The body of a servo motor holds its stator, lines up two end shields and leads 68 W of winding heat to the front one; 1,500 are needed a year, in coolant splash. From its front end, a spigot of 86.93 mm enters 8 mm, a steel stack of 88.14 mm, 54 long, with a groove 3.1 mm wide and 2.5 mm deep all along it at 60 degrees from the top, starts at 61 and must not turn under 3.5 N m while the body runs 65 K warm, and a spigot of 88.93 mm enters 10 mm at the rear end, 145 back, with 12 kN clamping the whole and a 2.5 mm dowel at each end (radius 47, 225 degrees from the top). Mounting screws limit the outside to 102 mm; on top sit a terminal strip (M2.5 at 56 and 64), an earth screw (M4 at 76), two 10 mm grommets at 54.5, 24 degrees each side, and a box on M4 screws at 49.75 and 79.75, 45 degrees each side, while a rating plate's 2 mm pins go in at 22, at 50 and 130 degrees. Angles run clockwise from the top, seen from the front.

Extruded 6063 tube conducts heat well and is already close to shape. I turn it to 101 mm and bore all three seats in one chucking, so the shields and the stator share an axis.

The bores grow rearward: 87, 88 and 89 mm. The stack therefore passes the rear seat freely and stops against a 0.5 mm shoulder. It is shrunk in with 0.14 mm of grip, of which 65 K of heat takes about 0.065 (11.5e-6 x 88 x 65). A 3 mm pin through the wall at 77 mm, 60 degrees from the top, keys the stack as well.

The thinnest full ring is 6 mm thick, at the rear seat. There 12 kN on 1,790 mm² gives 6.7 MPa. A flat milled 0.8 mm deep on top gives the terminal strip a level seat and the earth screw bare metal. The plate's pin holes stop 2.5 mm short of the bore and can't leak. The holes of the 3 mm pin and the four box screws do go through, so the pin is set in sealant and the screws in sealing thread locker.

The part in OpenSCAD (millimetres):

```openscad
/*
Housing: z runs rearward from its front end, and x points up.

Stations such as STACK_AT count from the motor's flange face, 11 further forward.
*/

$fn = 96;
BODY_FN = 360;
eps = 0.01;

HOUSING_AT = 11;
BOX_AT = 55;
REAR_SHIELD_AT = 156;
STACK_AT = 72;
LEAD_IN = 0.5;
DOWEL = [2.5, 10];
DOWEL_R = 47;
DOWEL_ANGLE = 225;
DOWEL_PROUD = 3.5;
FRONT_BORE = 87;
BODY_D = 101;
BODY_R = BODY_D / 2;
HOUSING_L = REAR_SHIELD_AT - HOUSING_AT;
REAR_BORE = 89;
REAR_SPIGOT_L = 10;
LOCK_PIN_AT = 88;
LOCK_PIN_ANGLE = 60;
LOCK_PIN = [3, 8];
// power leads on the right, feedback on the left
LEAD_AT = 65.5;
LEAD_ANGLE = 24;
LEAD_HOLE = 10;
// bare seat of terminal strip and earth
FLAT_X = 49.7;
FLAT_AT = 75.5;
FLAT_SIZE = [33, 22];
FLAT_CORNER = 4.5;
STRIP_AT = 71;
STRIP_PITCH = 8;
EARTH_AT = 87;
PLATE_AT = 33;
PLATE_PIN_ANGLES = [50, 130];
PLATE_PIN = [2, 4];
FOOT_ANGLE = 45;
BOX_SCREWS_AT = [5.75, 35.75];
STATOR_D = 88;

// A place whose z runs along the shaft.
module axial(z, angle = 0, r = 0) {
    rotate([0, 0, angle]) translate([r, 0, z]) children();
}

// A place whose z points away from the shaft.
module radial(z, angle, r) {
    axial(z, angle, r) rotate([0, 90, 0]) children();
}

// A hole that goes down from its place.
module hole(d, depth) {
    translate([0, 0, -depth]) cylinder(d = d, h = depth + eps);
}

// Half sections of the turned piece, as [radius, z] corners.
HOUSING_BORE = [
    [REAR_BORE / 2 + 0.4, HOUSING_L],
    [REAR_BORE / 2, HOUSING_L - 1.2],
    [REAR_BORE / 2, HOUSING_L - REAR_SPIGOT_L - 1],
    [STATOR_D / 2, HOUSING_L - REAR_SPIGOT_L - 3],
    [STATOR_D / 2, STACK_AT - HOUSING_AT],
    [FRONT_BORE / 2, STACK_AT - HOUSING_AT],
    [FRONT_BORE / 2, 1.2],
    [FRONT_BORE / 2 + 0.4, 0]
];
HOUSING_SKIN = [
    [BODY_R - LEAD_IN, 0],
    [BODY_R, LEAD_IN],
    [BODY_R, HOUSING_L - LEAD_IN],
    [BODY_R - LEAD_IN, HOUSING_L]
];
HOUSING_WALL = BODY_R - FRONT_BORE / 2;
BOX_SCREWS = [for (side = [1, -1], z = BOX_SCREWS_AT) [BOX_AT + z, side * FOOT_ANGLE]];
STRIP_SCREWS = [STRIP_AT - STRIP_PITCH / 2, STRIP_AT + STRIP_PITCH / 2];
DOWEL_DEPTH = DOWEL[1] - DOWEL_PROUD;

through = HOUSING_WALL + 2;

// Each entry is a diameter and its [station, angle] places.
WALL_HOLES = [
    [4, concat(BOX_SCREWS, [[EARTH_AT, 0]])],
    [2.5, [for (z = STRIP_SCREWS) [z, 0]]],
    [LEAD_HOLE, [[LEAD_AT, LEAD_ANGLE], [LEAD_AT, -LEAD_ANGLE]]],
    [LOCK_PIN[0], [[LOCK_PIN_AT, LOCK_PIN_ANGLE]]]
];

module housing() {
    difference() {
        rotate_extrude($fn = BODY_FN)
            polygon(concat(HOUSING_SKIN, HOUSING_BORE));

        radial(FLAT_AT - HOUSING_AT, 0, FLAT_X)
            linear_extrude(height = 2)
                offset(r = FLAT_CORNER)
                    square([FLAT_SIZE[0] - 2 * FLAT_CORNER, FLAT_SIZE[1] - 2 * FLAT_CORNER], center = true);

        for (group = WALL_HOLES, place = group[1])
            radial(place[0] - HOUSING_AT, place[1], BODY_R)
                hole(group[0], through);

        for (a = PLATE_PIN_ANGLES)
            radial(PLATE_AT - HOUSING_AT, a, BODY_R)
                hole(PLATE_PIN[0], PLATE_PIN[1] + 0.5);

        axial(0, DOWEL_ANGLE, DOWEL_R)
            rotate([180, 0, 0])
                hole(DOWEL[0], DOWEL_DEPTH + 1);
        axial(HOUSING_L, DOWEL_ANGLE, DOWEL_R)
            hole(DOWEL[0], DOWEL_DEPTH + 1);
    }
}

housing();
```
